When the van's side door stands open, folded back 180°, a rubber-studded buffer on the wall grips a socket on the leaf so that wind can't slam it. The wall there is only a 2 mm ASA skin on foam. Design the mount between buffer and wall.

- **Buffer:** base 48 mm wide and 76 mm high, two M6 screws 56 mm apart, one above the other. They reach 7 mm into the mount and must not touch the skin. The stud's tip is 48 mm above the base.
- **Socket:** its mouth stops 47 mm off the skin. The stud should enter it by at least 7 mm.

A gust pulls with up to 350 N. Rain, salt and washing are normal. One on each van, so 300 a year.

The skin can't hold a screw, so the mount has to spread the pull over a bonded area and carry the threads itself. It is a plate of stainless 304, 186 × 104 mm, cut by laser from polished sheet and tapped; nothing about it needs forming.

At 8 mm thick it takes the screws' 7 mm with 1 mm to spare before the skin. The same 8 mm brings the stud's tip 56 mm off the skin, 9 mm into the socket.

A pull of 350 N over 19,300 mm² of adhesive is 0.02 MPa on average. Peeling at the edges will be higher, as the stud pulls 64 mm beside the plate's middle. That adds 350 × 64 / (104 × 186² / 6) = 0.037 MPa, so the edge nearest the screws bears about 0.055 MPa, three times the average. Rigid insulating foam commonly stands 0.2 MPa, so the wall still holds. The length toward the door hardly eases that edge; centred on the screws, the same plate would load its adhesive evenly, with 0.02 MPa. As drawn, it isn't centred. It reaches 157 mm from the screws' line toward the door and 29 mm the other way. The corners are rounded by 4 mm.

The part in CadQuery (millimetres):

```python
"""Side holdback plate."""

import cadquery as cq

SIDES = (-1, 1)  # lower, upper screw

HOLDBACK_SIZE = (186, 104)
HOLDBACK_T = 8
HOLDBACK_SCREW = 28
shift = 64

x, y = HOLDBACK_SIZE
result = (
    cq.Workplane("XY")
    .center(shift, 0)
    .rect(x, y)
    .extrude(HOLDBACK_T)
    .edges("|Z")
    .fillet(4)
    .cut(
        cq.Workplane("XY")
        .pushPoints([(0, way * HOLDBACK_SCREW) for way in SIDES])
        .circle(6 / 2)
        .extrude(HOLDBACK_T)
    )
)
```
